The tilt servo of a small FPV camera head is fixed to one of the head's two shells and drives out through it. Design that shell. Origin: tilt axis on the seam; mm.

- Servo: ear faces 5.5 out, holes 8.5 behind and 19.5 ahead. Gear tower 11.6 across on the axis, reaching 13.8 out; idler tower 5.2 across, 6 ahead. Torque 0.15 N m.
- Yoke cheek: clear beyond 13.5 out, except for the tower. Behind and below the head, the yoke's inside is a ball of 21.1 radius round the origin, 22 within 5.8 of the seam.
- Other shell: cored bosses for 1.7 × 8 screws 19.5 ahead, 9.9 up and down, and 16.9 behind; a 0.9 × 0.9 lip along the seam.
- Inside, held without rattle: two level boards 22.5 wide, 1 thick, undersides 8 up and 11.2 down, each side notched 1.4 wide and 1.6 deep at the tilt axis; an upright 20.8 camera board, 1 thick, its front face 24 ahead, with a 14.4 lens holder that has a 2.9 wide lug toward each shell; an antenna jack 11 ahead, 5.4 across over its base and 6.35 over its thread.
- A channel switch on the upper board, 10.9 behind, is set from above through the skin.
- A transmitter on the upper board takes 1.3 W. Air enters under the nose and must get out.
- Dry weather only; 10,000 a year.

With the servo screwed to this shell, its reaction is small: 0.15 N m over ears 28 mm apart is 5.4 N a screw. Two 3.8 mm bosses stand on the flat wall to meet the ears, and a keyhole in the wall takes both gear towers with 0.1 to 0.2 mm a side.

Warm air leaves by six slots, 4 × 1.4 mm, round the shoulder beside the transmitter. Half of each gill under the nose is cut into the seam.

All three closing screws enter from this side, in 3.6 mm counterbores over a 1.8 mm floor. A rebate takes the other shell's lip with 0.1 mm of play. Boards, lens holder and jack sit in ribs that yield 0.04 mm a side as the screws pull the shells together, so they can't rattle.

It is an ABS injection moulding, 1.5 mm thick, but up to 2.4 mm under the raised band along the seam, where it cools more slowly and may sink. Cavity pins form the counterbores and vents, and the vents' pins end on the core's face.

The model, in FreeCAD:

```python
"""Right shell. Origin on the tilt axis at the seam, x to the rear, y up.
It is drawn with z out from the seam and mirrored at the end, so that the finished shell lies at -z."""

import FreeCAD as App
import Part
from FreeCAD import Vector
from math import asin, atan2, cos, degrees, hypot, radians, sin, tan

WALL = 1.5
RIB, RIB_DRAFT = 1.0, 0.6
CRUSH, LEAD_IN = 0.04, 0.6  # what a gripping rib gives a side as the halves are screwed shut, and the funnel ahead of it
PILOT_D, CLEAR_D, SINK_D = 1.35, 2.0, 3.6
SCREW_FLOOR = 1.8
BOSS_D, SINK_BOSS_D = 3.8, 5.4
SERVO_H = 20
SERVO_OFFSET = 5.5  # shaft to the middle of the body
EAR_PITCH = 28
EAR_Z = 13.5
EAR_T = 2
EAR_X = (SERVO_OFFSET - EAR_PITCH / 2, SERVO_OFFSET + EAR_PITCH / 2)
TOWER_D = 11.6
TOWER_PLAY = 0.1
IDLER_D = 5.2
IDLER_X = 6
BULB_R = 20.3
HEAD_R, HEAD_HALF, HEAD_EDGE = 20.6, 13, 2
NOSE_X, NOSE_R, NOSE_BORE, NOSE_EDGE = -35, 7.8, 12.4, 0.4
BAND_UP, BAND_HALF, BAND_EDGE, BAND_FADE = 0.9, 5.8, 2, -31
JACK_DISH_X, JACK_DISH_L, JACK_DISH_W, JACK_DISH_FLOOR = -10.4, 8.8, 7.2, HEAD_R - 0.4
WINDOW_X, WINDOW_L, WINDOW_W = 10.9, 4.6, 7
INLET, INLET_D = (-26, 8.6), 2  # breather in the top of the nose
GILL_MIDDLE, GILL_PITCH, GILLS, GILL_L, GILL_W = 5.3, 3, 4, 9, 1.7  # air inlets under the nose, along it from the ball
GILL_DRAFT = 3  # the least for a shut-off, so that the core's blades stay over 1 thick
VENT_R, VENT_START, VENT_PITCH, VENTS, VENT_L, VENT_W = 15, 55, 11, 6, 4, 1.4  # air outlets in this shell's shoulder
HEAD_SCREWS = [(-19.5, 9.9), (-19.5, -9.9), (16.9, 0)]
LIP_T, LIP_H, LIP_FRONT, LIP_PLAY = 0.9, 0.9, -22, 0.1
TILT_SERVO_Y = -SERVO_H / 2
BOARD_T, BOARD_PLAY = 1.0, 0.1
TX_Z, POWER_Z, CAMERA_X = 8, -11.2, -23
BOARD_HALF, SLOT_EDGE, SLOT_L, SLOT_RIB, BOARD_KEY, KEY_DEPTH = 11.25, 9, 12, 1.1, 1.4, 1.6
CRUSH_PITCH, CRUSH_W = 9, 0.9
CAMERA_SLOT_EDGE = 7.5
CAMERA_RIB_TOP = 6.5
BUTTRESS_L, BUTTRESS_Y, VEE_ANGLE = 3.2, 2.2, 25
SADDLE_X = -29.6  # round the lens holder
HOLDER_D = 14.4
LUG_R, LUG_D, LUG_H = 7.4, 2.9, 4.3
JACK_X = -11
JACK_D = 6.35
JACK_BODY_D = 5.4
JACK_BASE_H = 1.6
JACK_SADDLE_W, JACK_SADDLE_FOOT = 8.2, 0.6
ORIGIN, X_AXIS, Y_AXIS, Z_AXIS = Vector(0, 0, 0), Vector(1, 0, 0), Vector(0, 1, 0), Vector(0, 0, 1)


def nose_angle(radius, x, r):
    """Half angle of the cone that leaves a ball of that radius and has the radius r at x."""
    return asin(radius / hypot(x, r)) - atan2(r, -x)


CONE = nose_angle(HEAD_R, NOSE_X, NOSE_R)
UNDER_NOSE = (App.Placement(ORIGIN, App.Rotation(Z_AXIS, -degrees(CONE)))
              * App.Placement(Vector(-GILL_MIDDLE, -HEAD_R, 0), App.Rotation()))
HEAD_WEBS = (90 + degrees(CONE), -90 - degrees(CONE), 0)  # from each boss to the nearest wall


def cone_radius(radius, x, angle=CONE):
    return (radius + x * sin(angle)) / cos(angle)


def polygon(points):
    return Part.Face(Part.makePolygon(points + points[:1]))


def slot_wire(length, width):
    """Slot along x, centred on the origin."""
    r = width / 2
    c = length / 2 - r
    return Part.Wire([
        Part.LineSegment(Vector(-c, -r, 0), Vector(c, -r, 0)).toShape(),
        Part.Arc(Vector(c, -r, 0), Vector(c + r, 0, 0), Vector(c, r, 0)).toShape(),
        Part.LineSegment(Vector(c, r, 0), Vector(-c, r, 0)).toShape(),
        Part.Arc(Vector(-c, r, 0), Vector(-c - r, 0, 0), Vector(-c, -r, 0)).toShape(),
    ])


def drafted_block(length, width, height, draft=RIB_DRAFT):
    """Block on a rectangle centred on the origin; it widens upward by the draft."""
    grow = height * tan(radians(draft))
    wires = []
    for x, y, z in ((length / 2, width / 2, 0), (length / 2 + grow, width / 2 + grow, height)):
        corners = [Vector(-x, -y, z), Vector(x, -y, z), Vector(x, y, z), Vector(-x, y, z)]
        wires.append(Part.makePolygon(corners + corners[:1]))
    return Part.makeLoft(wires, True, True)


def drafted_post(diameter, height, foot):
    """Round post that widens upward by the draft of the ribs."""
    return Part.makeCone(diameter / 2, diameter / 2 + height * tan(radians(RIB_DRAFT)), height, foot)


def teardrop(radius, front, angle=CONE):
    """Side view of a ball that runs into the nose cone."""
    x, y, tip = -radius * sin(angle), radius * cos(angle), cone_radius(radius, front, angle)
    sides = Part.makePolygon([Vector(x, y, 0), Vector(front, tip, 0), Vector(front, -tip, 0), Vector(x, -y, 0)])
    ball = Part.Arc(Vector(x, -y, 0), Vector(radius, 0, 0), Vector(x, y, 0)).toShape()
    return Part.Face(Part.Wire(sides.Edges + [ball]))


def half_drop(radius, front, top, angle=CONE):
    """The teardrop turned about the lens axis, on one side of the seam and cut flat at the top."""
    x, y, tip = -radius * sin(angle), radius * cos(angle), cone_radius(radius, front, angle)
    sides = Part.makePolygon([Vector(x, y, 0), Vector(front, tip, 0), Vector(front, 0, 0), Vector(radius, 0, 0)])
    middle = Vector(radius * cos(radians(45)), radius * sin(radians(45)), 0)
    ball = Part.Arc(Vector(radius, 0, 0), middle, Vector(x, y, 0)).toShape()
    drop = Part.Face(Part.Wire(sides.Edges + [ball])).revolve(ORIGIN, X_AXIS, 180)
    return drop.common(Part.makeBox(100, 100, top + 10, Vector(-50, -50, -10))).removeSplitter()


def head_body(inset):
    """Half of the head without its band, so much inside the skin."""
    body = half_drop(HEAD_R - inset, NOSE_X + inset, HEAD_HALF - inset)
    top = max(body.Faces, key=lambda f: f.CenterOfMass.z)
    body = body.makeFillet(HEAD_EDGE - inset, top.Edges)
    if not inset:
        nose = min(body.Faces, key=lambda f: f.CenterOfMass.x)
        body = body.makeFillet(NOSE_EDGE, [e for e in nose.Edges if isinstance(e.Curve, Part.Circle)])
    return body


def head_skin():
    """Half of the head with the raised band that runs round it and fades toward the nose."""
    fade = nose_angle(HEAD_R + BAND_UP, BAND_FADE, cone_radius(HEAD_R, BAND_FADE))
    band = half_drop(HEAD_R + BAND_UP, BAND_FADE - 2, BAND_HALF, fade)
    top = max(band.Faces, key=lambda f: f.CenterOfMass.z)
    band = band.makeFillet(BAND_EDGE, [e for e in top.Edges if not isinstance(e.Curve, Part.Line)])
    return head_body(0).fuse(band).removeSplitter()


def head_openings():
    """The lens bore, the hole that clamps the antenna jack in its dish, the window over the channel switch and the air inlets, all on the seam."""
    depth = 10.5
    down = Vector(0, 0, depth)
    above = App.Placement(Vector(0, HEAD_R + 2, 0), App.Rotation(X_AXIS, 90)).toMatrix()

    dish = Part.Face(slot_wire(JACK_DISH_L, JACK_DISH_W)).extrude(down)
    dish = dish.translated(Vector(JACK_DISH_X, 0, 0)).transformed(above)
    over_floor = Part.makeBox(80, 20, 40, Vector(-40, JACK_DISH_FLOOR, -20))
    dish = dish.common(over_floor.rotated(ORIGIN, Z_AXIS, degrees(CONE)))

    # The hole starts inside the dish, with the cylinder's seam edge turned away from this half
    jack = Part.makeCylinder(JACK_D / 2 - CRUSH, depth - 1, Vector(JACK_X, 0, 1))
    jack = jack.rotated(Vector(JACK_X, 0, 0), Z_AXIS, -90).transformed(above)
    jack_hole = dish.fuse(jack).removeSplitter()

    wide, high = (WINDOW_L + 0.3) / 2, WINDOW_W / 2
    narrow = wide - WINDOW_W / tan(radians(88))
    window = polygon([
        Vector(WINDOW_X - wide, -high, 0),
        Vector(WINDOW_X + wide, -high, 0),
        Vector(WINDOW_X + narrow, high, 0),
        Vector(WINDOW_X - narrow, high, 0),
    ]).extrude(down)
    window = window.makeFillet(0.4, [e for e in window.Edges if abs(e.Length - depth) < 0.01])
    window = window.transformed(above)

    bore = Part.makeCylinder(NOSE_BORE / 2, WALL + 1.5, Vector(NOSE_X - 1, 0, 0), X_AXIS)

    gills = []  # they face the slipstream
    for i in range(GILLS):
        gill = drafted_block(GILL_W, 4 * WALL, GILL_L / 2, -GILL_DRAFT)
        gill = gill.translated(Vector((i - (GILLS - 1) / 2) * GILL_PITCH, 0, 0))
        gills.append(gill.transformed(UNDER_NOSE.toMatrix()))
    return [jack_hole, window, bore] + gills


def head_vents():
    """Slots beside the transmitter's heat sink, round this shell's shoulder."""
    height = HEAD_HALF / 2 + 1
    grow = 2 * height * tan(radians(RIB_DRAFT))
    vents = []
    for i in range(VENTS):
        outer = slot_wire(VENT_L + grow, VENT_W + grow).translated(Vector(0, 0, height))
        vent = Part.makeLoft([slot_wire(VENT_L, VENT_W), outer], True, True)
        vent = vent.translated(Vector(VENT_R, 0, HEAD_HALF / 2))
        vents.append(vent.rotated(ORIGIN, Z_AXIS, VENT_START + i * VENT_PITCH))
    return vents


def lip_outline(play):
    """The lip along the seam; it stops short of the nose and of the openings."""
    lip = teardrop(HEAD_R - WALL + LIP_T + play, LIP_FRONT - play)
    inside = teardrop(HEAD_R - WALL - 1.5 * play, NOSE_X + WALL)
    dish_l = JACK_DISH_L + 2.4 - 4 * play
    dish = Part.makePlane(dish_l, HEAD_R, Vector(JACK_DISH_X - dish_l / 2, HEAD_R / 2, 0))
    gills_l = GILLS * GILL_PITCH + 1 - 4 * play
    gills = Part.makePlane(gills_l, 4 * WALL, Vector(-gills_l / 2, -2 * WALL, 0))
    return lip.cut(inside).cut(dish).cut(gills.transformed(UNDER_NOSE.toMatrix()))


def screw_bosses(places, diameter, toward):
    """Bosses that stand on the seam, each tied to the wall by a web that points that way."""
    bosses = []
    for (x, y), angle in zip(places, toward):
        bosses.append(drafted_post(diameter, BULB_R, Vector(x, y, 0)))
        web = drafted_block(4.5, 1.4 * RIB, BULB_R).translated(Vector(4.5 / 2, 0, 0))
        bosses.append(web.rotated(ORIGIN, Z_AXIS, angle).translated(Vector(x, y, 0)))
    return bosses


def pilot_holes(places, mouth, depth):
    """Cored holes for tapping screws, at their size half way down, each with a lead-in."""
    draft = depth / 2 * tan(radians(RIB_DRAFT))
    holes = []
    for x, y in places:
        hole = Part.makeCone(PILOT_D / 2 + draft, PILOT_D / 2 - draft, depth, Vector(x, y, mouth))
        lead_in = Part.makeCone(PILOT_D / 2 + 0.3, PILOT_D / 2 - 0.1, 0.4, Vector(x, y, mouth))
        holes.append(hole.fuse(lead_in).removeSplitter())
    return holes


def sunk_holes(places):
    """Clearance holes, counterbored from the outside of a shell."""
    holes = []
    for x, y in places:
        hole = Part.makeCylinder(CLEAR_D / 2, SCREW_FLOOR, Vector(x, y, 0))
        holes.append(hole.fuse(drafted_post(SINK_D, BULB_R, Vector(x, y, SCREW_FLOOR))).removeSplitter())
    return holes


def tower_keyhole():
    """The keyhole that takes a servo's gear towers."""
    floor = HEAD_HALF - WALL
    tower = Part.makeCylinder(TOWER_D / 2 + TOWER_PLAY, WALL, Vector(0, 0, floor))
    idler = Part.makeCylinder(IDLER_D / 2 + 2 * TOWER_PLAY, WALL, Vector(-IDLER_X, 0, floor))
    return tower.fuse(idler).removeSplitter()


def funnel(gap, mouth, length):
    """The room for a board's edge: a slot along x that opens out toward the seam."""
    half = [(gap / 2 + 2 * LEAD_IN, mouth - LEAD_IN), (gap / 2, mouth + LEAD_IN), (gap / 2, HEAD_HALF)]
    outline = half + [(-y, z) for y, z in reversed(half)]
    return polygon([Vector(-length / 2, y, z) for y, z in outline]).extrude(Vector(length, 0, 0))


def shelf_slot():
    """Takes the side of a board that lies across the head: two pairs of crush ribs grip it, a pointed key enters its notch."""
    gap, key, tip = BOARD_T + 2 * BOARD_PLAY, BOARD_KEY / 2 - BOARD_PLAY, BOARD_HALF - KEY_DEPTH + 0.25
    slot = drafted_block(SLOT_L, gap + 2 * SLOT_RIB, HEAD_HALF - 1 - SLOT_EDGE).translated(Vector(0, 0, SLOT_EDGE))
    slot = slot.cut(funnel(gap, SLOT_EDGE, SLOT_L + 1))

    crush_y = gap + 2 * LEAD_IN
    crush_ribs = [
        Part.makeBox(CRUSH_W, crush_y, HEAD_HALF - 1.5 - SLOT_EDGE,
                     Vector(x - CRUSH_W / 2, -crush_y / 2, SLOT_EDGE + LEAD_IN / 2))
        for x in (-CRUSH_PITCH / 2, CRUSH_PITCH / 2)
    ]
    slot = slot.multiFuse(crush_ribs).removeSplitter()
    slot = slot.cut(funnel(BOARD_T - 2 * CRUSH, SLOT_EDGE + LEAD_IN / 2, SLOT_L + 1))

    half = [(key - 0.35, tip), (key, tip + LEAD_IN), (key, HEAD_HALF - 1.2)]
    outline = half + [(-x, z) for x, z in reversed(half)]
    reach = gap / 2 + LEAD_IN
    pointed_key = polygon([Vector(x, -reach, z) for x, z in outline]).extrude(Vector(0, 2 * reach, 0))
    return slot.fuse(pointed_key).removeSplitter()


def camera_seat():
    """Half of the camera's clamp. A saddle grips the lens holder's front and a vee its lug, which keeps it upright;
    the board is gripped between the vee's rib and two buttresses, which bear a knock on the lens."""
    middle, lug, vee = CAMERA_X - BOARD_T / 2, LUG_D / 2 - CRUSH, radians(VEE_ANGLE)
    seat = HOLDER_D / 2 - (CAMERA_X - BOARD_T - SADDLE_X) * tan(radians(RIB_DRAFT)) - CRUSH

    rib_l, buttress_l = BOARD_T / 2 + SLOT_RIB, BOARD_T / 2 + BUTTRESS_L
    ribs = drafted_block(rib_l, 2 * CAMERA_RIB_TOP, 4.5)
    ribs = ribs.translated(Vector(middle - rib_l / 2, 0, CAMERA_SLOT_EDGE))
    buttresses = [
        drafted_block(buttress_l, RIB, 4.5).translated(Vector(middle + buttress_l / 2, y, CAMERA_SLOT_EDGE))
        for y in (-BUTTRESS_Y, BUTTRESS_Y)
    ]
    ribs = ribs.multiFuse(buttresses).removeSplitter()

    board = funnel(BOARD_T - 2 * CRUSH, CAMERA_SLOT_EDGE, HEAD_R)
    ribs = ribs.cut(board.rotated(ORIGIN, Z_AXIS, 90).translated(Vector(middle, 0, 0)))

    half = [((lug - rise * sin(vee)) / cos(vee), LUG_R + rise) for rise in (0, LUG_D / 2 + 0.2)]
    outline = half + [(-y, z) for y, z in reversed(half)]
    ribs = ribs.cut(polygon([Vector(middle - LUG_H, y, z) for y, z in outline]).extrude(Vector(LUG_H, 0, 0)))

    root = 1.5 * RIB / 2
    land = root - 1.8 / tan(radians(82))
    saddle = polygon([
        Vector(SADDLE_X - land, seat, 0),
        Vector(SADDLE_X + land, seat, 0),
        Vector(SADDLE_X + root, seat + 1.8, 0),
        Vector(SADDLE_X - root, seat + 1.8, 0),
    ]).revolve(ORIGIN, X_AXIS, 180)
    return ribs.fuse(saddle)


def jack_saddle():
    """Grips the antenna jack just over its base; with the hole in the skin it takes the antenna's leverage off the board."""
    over_base = TX_Z + BOARD_T + JACK_BASE_H + 0.2
    saddle = drafted_block(JACK_SADDLE_W, RIB, HEAD_HALF - 1 - JACK_SADDLE_FOOT)
    saddle = saddle.translated(Vector(JACK_X, over_base + RIB / 2, JACK_SADDLE_FOOT))
    return saddle.cut(Part.makeCylinder(JACK_BODY_D / 2 - CRUSH, 3 * RIB, Vector(JACK_X, over_base - RIB, 0), Y_AXIS))


def head_ribs():
    """What holds the boards, the camera and the antenna jack, alike in both shells."""
    slots = [shelf_slot().translated(Vector(0, z + BOARD_T / 2, 0)) for z in (TX_Z, POWER_Z)]
    return slots[0].multiFuse([slots[1], camera_seat(), jack_saddle()])


def head_half(inner):
    """The hollow half head with its board slots and that piece's bosses standing in it."""
    room = head_body(WALL).cut(head_ribs()).cut(inner)
    return head_skin().cut(room).cut(head_openings())


ears, ear_face = [(-x, 0) for x in EAR_X], TILT_SERVO_Y + EAR_Z + EAR_T
bosses = screw_bosses(HEAD_SCREWS, SINK_BOSS_D, HEAD_WEBS)
bosses += [drafted_post(BOSS_D, HEAD_HALF - ear_face, Vector(x, y, ear_face)) for x, y in ears]
inner = bosses[0].multiFuse(bosses[1:]).removeSplitter()

shell = head_half(inner)
shell = shell.cut(sunk_holes(HEAD_SCREWS))
shell = shell.cut(pilot_holes(ears, ear_face, HEAD_HALF - WALL - ear_face))
shell = shell.cut(lip_outline(LIP_PLAY).extrude(Vector(0, 0, LIP_H + LIP_PLAY)))
shell = shell.cut(tower_keyhole())
shell = shell.cut(Part.makeCylinder(INLET_D / 2, HEAD_HALF, Vector(*INLET, 1)))
# Air enters under the nose, rises past the boards and the heat sink and leaves by these vents and the window
shell = shell.cut(head_vents())

result = shell.mirror(ORIGIN, Z_AXIS)
Part.show(result)
```
